Inside each robot finger a coupler makes the outer segment follow the knuckle. It joins two hardened dowels of 2.02 mm, 31.05 mm apart, one fixed in the knuckle's bracket and one in the outer link. It must turn freely on both through about a right angle.

Both ends work in slits 2.4 mm wide. At the outer end a 0.6 mm spring link shares the slit. Between the ends, webs of the surrounding link come within 2.0 mm of the line between the dowels, on either side.

A full pinch at the fingertip pushes the coupler together with 80 N; a 10 N knock on the back of an open fingertip pulls with 110 N. Greased, indoors. Four go in each hand, 2,000 a year in all.

A straight bar with two eyes does it, so this is a flat part: laser-cut from 304 strip, with the eyes reamed afterwards because a cut edge is too rough to run on a dowel.

The slit sets the thickness. 1.5 mm plus the 0.6 mm spring link leaves 0.3 mm of side room in 2.4 mm. The webs set the width: 2.6 mm keeps at least 0.7 mm from them.

Buckling is the risk in so thin a bar. Over 31.05 mm, pinned at both ends, π²EI/L² would give 1.5 x 2.6 mm of steel 1,400 N, but that is 360 MPa, and annealed 304 yields at about 210 MPa. At a slenderness of 72 Johnson's formula applies instead: it gives 180 MPa, so the bar holds about 700 N, far above 80 N.

The eyes are reamed to 2.05 mm, which gives about 0.03 mm of running play, and are 4.2 mm outside, so 1.1 mm of wall stays round the dowel. Hollows of 6 mm radius lead from the eyes into the shank.

The model, in build123d:

```python
"""Finger coupler."""

import cmath
import math
from build123d import *

def polar(radius, degrees):
    return cmath.rect(radius, math.radians(degrees))


DOWEL_RUN = 2.05
EYE_R = 2.1
SHANK = 2.6
SHEET = 1.5
FIRST_L = 32
LEAN = 6
ANCHOR = polar(5.5, 214)  # the coupler's pin on the bracket
HORN = polar(5.2, -59)  # the coupler's pin on the outer link


def xy(point):
    return (point.real, point.imag)


def heading(point):
    return math.degrees(cmath.phase(point))


def face_of(corners):
    """A face from corners (start, middle, end of an arc), with straight lines between them."""
    edges = []
    for (start, middle, end), (following, _, _) in zip(corners, corners[1:] + corners[:1]):
        if abs(end - start) > 1e-6:
            edges.append(Edge.make_three_point_arc(xy(start), xy(middle), xy(end)))
        if abs(following - end) > 1e-6:
            edges.append(Edge.make_line(xy(end), xy(following)))
    face = Face(Wire(edges))
    return face if face.normal_at().Z > 0 else -face


def lever(*eyes):
    """The outline of a belt laid anticlockwise round eyes (centre, radius); a negative radius is a hollow."""
    normals = [
        heading(b - a) - math.degrees(math.acos((r - s) / abs(b - a)))
        for (a, r), (b, s) in zip(eyes, eyes[1:] + eyes[:1])
    ]
    arcs = []
    for k, (centre, radius) in enumerate(eyes):
        wrap = (normals[k] - normals[k - 1]) % math.copysign(360, radius)
        arcs.append(tuple(centre + polar(radius, normals[k - 1] + wrap * f) for f in (0, 0.5, 1)))
    return face_of(arcs)


def coupler_length(anchor, span, horn, drawn):
    return abs(polar(1, drawn[0]) * (span * 1j + polar(1, drawn[1]) * horn) - anchor)


FINGER_BAR = (ANCHOR, FIRST_L, HORN, (LEAN, 0))
bar = FINGER_BAR
thickness = SHEET
hole = DOWEL_RUN
shank = SHANK

length, eye = coupler_length(*bar), hole / 2 + EYE_R - DOWEL_RUN / 2
waist = [complex(along, -shank / 2 - 6) for along in (4.5, length - 4.5)]
with BuildPart() as link:
    with BuildSketch():
        sides = [(p, -6) for p in waist], [(p.conjugate(), -6) for p in waist[::-1]]
        add(lever((0j, eye), *sides[0], (length, eye), *sides[1]))
        with Locations((0, 0), (length, 0)):
            Circle(hole / 2, mode=Mode.SUBTRACT)
    extrude(amount=thickness)

result = link.part
```
